A servo rotor has two rings of magnets, end to end on a steel core. Their places must be set while the adhesive cures, and the two rings must stand half a ripple period apart so that the stator's pull on one cancels that on the other.
- Core: Ø19.2, with adhesive.
- Each ring: eight arcs of 40°, evenly spaced, inside Ø19.3, outside Ø24.5, 26 long.
- Stator: twelve slots.
- Glass tape is wound tight over Ø24.5 afterwards; nothing may lift it.
- The magnets should lie as close end to end as possible, at most 1.5 apart.
- The piece stays in the rotor, up to 5,000 rpm.
- Needed: 50,000 a year.

Twelve slots and eight poles repeat their ripple 24 times a turn, every 15°. Half of that is 7.5°, and this piece has to build the angle in so that nobody sets it by hand.

It is a thin ring between the two magnet rings, with eight fingers on each face, one set turned 7.5° against the other. The web is 1 thick, so little magnet length is lost.

Eight arcs of 40° leave gaps of 5°. The fingers fill 4.7°, which leaves 0.3° for the magnets to slip in. They are 2.5 long: they only need to guide one end of each magnet, as the adhesive holds the rest.

The rim is Ø23, so it lies 0.75 below the tape and even a gate mark on it cannot lift the winding. The 19.3 bore leaves 0.05 for adhesive.

Glass-filled PBT is moulded in two halves that part at the web, and each half forms its own fingers.

The model, in OpenSCAD:

```openscad
// Magnet cage. Stands between the two rings; its fingers space the magnets and set the skew. z = 0 is the front of its web.

$fn = 96;

function gcd(a, b) = b == 0 ? a : gcd(b, a % b);
function lcm(a, b) = a * b / gcd(a, b);
function polar(radius, angle) = radius * [cos(angle), sin(angle)];

TEETH = 12;
SHEET = 0.5;
SHEETS = 104;
STACK = SHEET * SHEETS;
CORE_D = 19.2;
POLES = 8;
MAGNET_RINGS = 2;
MAGNET_D = 24.5;
MAGNET_ARC = 40;
BOND = 0.05;
SKEW = 360 / lcm(TEETH, POLES) / MAGNET_RINGS;  // half a period of the cogging, so that one ring cancels the other's
// the rim and its gate's vestige stay under the tape; the play in degrees
CAGE_D = 23;
CAGE_WEB = 1;
FINGER_L = 2.5;
FINGER_PLAY = 0.3;
MAGNET_L = STACK / MAGNET_RINGS;

half = (360 / POLES - MAGNET_ARC - FINGER_PLAY) / 2;
eps = 0.1;

module fingers(turn) {
    linear_extrude(FINGER_L + eps)
        for (i = [0 : POLES - 1])
            rotate(180 / POLES + turn + i * 360 / POLES)
                polygon([
                    polar(CORE_D / 3, -half),
                    polar(CORE_D, -half),
                    polar(CORE_D, half),
                    polar(CORE_D / 3, half)
                ]);
}

difference() {
    intersection() {
        union() {
            cylinder(r = MAGNET_D, h = CAGE_WEB);
            translate([0, 0, -FINGER_L]) fingers(0);
            translate([0, 0, CAGE_WEB - eps]) fingers(-SKEW);
        }
        cylinder(d = CAGE_D, h = MAGNET_L, center = true);
    }
    cylinder(r = CORE_D / 2 + BOND, h = MAGNET_L + 2 * eps, center = true);
}
```
